Wiring looms enter a controller box on a mining truck through an opening in its floor, and dust must stay out. The looms are laid with their plugs already on.

Opening: 185 x 55 in 3 sheet. From its right edge, as the driver sits, and its front edge, the looms pass at:
- 30 and 30: five coaxial leads of 5 each, in a sleeve;
- 120 and 30: a loom 17 across;
- 155 and 30: a loom about 16 across.

The seal goes on from below, after the looms, and is pushed forward into place.

The same part should also seal a 16 hose in the middle of a 44 hole in a flat steel plate on the rear axle, where cooling air must not leak.

Quantity: 300 a year, both uses together.

The plugs are larger than any snug hole, so a closed grommet cannot be threaded on. I use a flat rubber plate with a slit from each hole to the front edge. It is pushed on from behind, the slits open round the looms and close again, and the plate is glued to the floor.

Natural rubber, 8 thick, bends enough for that and still grips. It is cut from sheet in one stroke, slits included, so no mould is needed. Each slit is a single knife cut that takes out no rubber, so its sides close on each other. A gap 1 wide would stay open over some 22 of the opening and let dust in, and on the axle let air out. The model draws the cut 0.01 wide, only to keep its sides apart; the die has one blade there.

The plate is 225 x 95 and laps the opening by 20 on every side for the glue. The holes are 12.5, 17 and 15.5, close to the looms' sizes, so the rubber lies snug on them.

The 16 hose goes through the 15.5 hole, which grips it; the 17 hole would leave a gap of 0.5 all round. The 15.5 hole's nearest neighbour is 35 away, and that hole's edge lies 4.5 outside the rim of the 44 hole. The two unused holes therefore rest on solid plate and leak no air.

The model, in CadQuery:

```python
"""Gland plate.

x runs to the driver's left, y to the rear, and z up from the plate's underside.
The opening's right edge is at x = -1350 and its front edge at y = -30.
"""

import cadquery as cq

GLAND = (-1350, -1165)
GLAND_T = 8
GLAND_HOLES = {"aerial": (-1320, 12.5), "rear": (-1230, 17), "front": (-1195, 15.5)}  # x and diameter
GLAND_SLIT = 0.01  # one knife cut, which takes out no rubber; the width only keeps its sides apart in the model

piece = (
    cq.Workplane("XY")
    .box(GLAND[1] - GLAND[0] + 40, 95, GLAND_T, centered=False)
    .translate((GLAND[0] - 20, -50, 0))
)

for x, d in GLAND_HOLES.values():
    hole = cq.Workplane("XY").center(x, 0).circle(d / 2).extrude(GLAND_T)
    slit = cq.Workplane("XY").center(x, -25).rect(GLAND_SLIT, 50).extrude(GLAND_T)
    piece = piece.cut(hole).cut(slit)

result = piece
```
